This part carries a patient's boot and lets a carer set the foot's angle. One per machine, 2,000 a year.

The datum is the axis of a 20 mm cross bar, made in two halves that enter from the sides. x points from the sole toward the patient's hip, z toward the toes. The boot stands on pads at x = 20, held by M3 screws at z = 17 and 152, y = ±22. Fixed sector plates stand on the bar with their inner faces at y = ±50. Each has an M6 thread 31 mm behind the axis for a hand knob.

The foot must tilt at least 15° each way and then stay put. Allow 60 N at the ball of the foot, 150 mm above the bar. Below the axis, keep within 50 mm of it, as the foot swings close over a cover.

The plate has to be stiff behind the sole yet let its sides be squeezed against the sectors. A channel folded from 2 mm 5052 does both. It is 100 mm wide outside, so its cheeks meet the sectors' faces.

The cheeks turn on the bar in 20.4 mm holes. An arc slot in each, 6.4 mm wide at a radius of 31 mm, passes the knob's M6 stud and allows 20° each way. The knobs sit inside the channel and press the cheeks outward. Their grip on the tilt is to be tested.

The web is 218 mm high and reaches both rows of boot screws. Above the clamp the cheeks narrow to 28 mm. At z = 64 the load gives 60 x 86 = 5.2 N m, about 10 MPa on the cheeks alone. Behind the axis the lower end is rounded to a 41 mm radius; the web's lower edge is 46 mm from the axis, within the room given. Each cheek also has three 9 mm holes.

The model, in CadQuery:

```python
"""Foot plate. A channel behind the sole; its cheeks turn on the foot bars."""

import math
import cadquery as cq

WIDTH = 270
BRACKET_T = 2
BRACKET_R = 2
FOOT_BAR_D = 20
FOOT_PLATE_HALF, FOOT_PLATE_X, FOOT_PLATE_TOP, FOOT_PLATE_BACK = 50, 20, 177, -8
FOOT_PLATE_HOLE_D, FOOT_PLATE_HOLE_ZS = 9, (77, 104, 131)
SECTOR_R = 42
TILT_R, TILT_RANGE = 31, 20
HEEL_Z = -13
BOOT_SCREWS = [(x, y) for x in (30, 165) for y in (-22, 22)]


def sin(degrees):
    return math.sin(math.radians(degrees))


def cos(degrees):
    return math.cos(math.radians(degrees))


def slot_arc(radius, middle, spread, width):
    """A round-ended slot through y, along an arc about the origin that reaches spread degrees each side of middle."""
    first, last = middle - spread, middle + spread
    inner, outer = radius - width / 2, radius + width / 2

    def polar(r, angle, along=0):
        return r * cos(angle) - along * sin(angle), r * sin(angle) + along * cos(angle)

    return (
        cq.Workplane("XZ")
        .moveTo(*polar(outer, first))
        .threePointArc(polar(outer, middle), polar(outer, last))
        .threePointArc(polar(radius, last, width / 2), polar(inner, last))
        .threePointArc(polar(inner, middle), polar(inner, first))
        .threePointArc(polar(radius, first, -width / 2), polar(outer, first))
        .close()
        .extrude(WIDTH, both=True)
    )


lobe = SECTOR_R - 1
leg = FOOT_PLATE_X + lobe

side = (
    cq.Workplane("XZ")
    .polyline([
        (FOOT_PLATE_X + 1, -lobe),
        (FOOT_PLATE_X + 1, FOOT_PLATE_TOP),
        (FOOT_PLATE_BACK, FOOT_PLATE_TOP),
        (FOOT_PLATE_BACK, 64),
        (-27, 30),
        (0, -lobe),
    ])
    .close()
    .extrude(WIDTH, both=True)
    .edges(cq.selectors.NearestToPointSelector((FOOT_PLATE_BACK, 0, FOOT_PLATE_TOP)))
    .fillet(4)
    .edges(cq.selectors.NearestToPointSelector((FOOT_PLATE_BACK, 0, 64)))
    .fillet(10)
    .union(cq.Workplane("XZ").circle(lobe).extrude(WIDTH, both=True))
)

plate = (
    cq.Workplane("XY")
    .box(leg + BRACKET_T, 2 * FOOT_PLATE_HALF, FOOT_PLATE_TOP + lobe, centered=(False, True, False))
    .translate((FOOT_PLATE_X - BRACKET_T - leg, 0, -lobe))
    .edges("|Z and >X")
    .fillet(BRACKET_R + BRACKET_T)
    .faces("<X or <Z or >Z")
    .shell(-BRACKET_T)
    .intersect(side)
    .cut(cq.Workplane("XZ").circle(FOOT_BAR_D / 2 + 0.2).extrude(WIDTH, both=True))
    .cut(slot_arc(TILT_R, 180, TILT_RANGE, 6.4))
    .cut(
        cq.Workplane("XZ")
        .pushPoints([(FOOT_PLATE_BACK + 10, z) for z in FOOT_PLATE_HOLE_ZS])
        .circle(FOOT_PLATE_HOLE_D / 2)
        .extrude(WIDTH, both=True)
    )
    .copyWorkplane(cq.Workplane("YZ", origin=(FOOT_PLATE_X, 0, HEEL_Z)))
    .pushPoints([(y, x) for x, y in BOOT_SCREWS])
    .hole(3.4, BRACKET_T)
)

result = plate
```
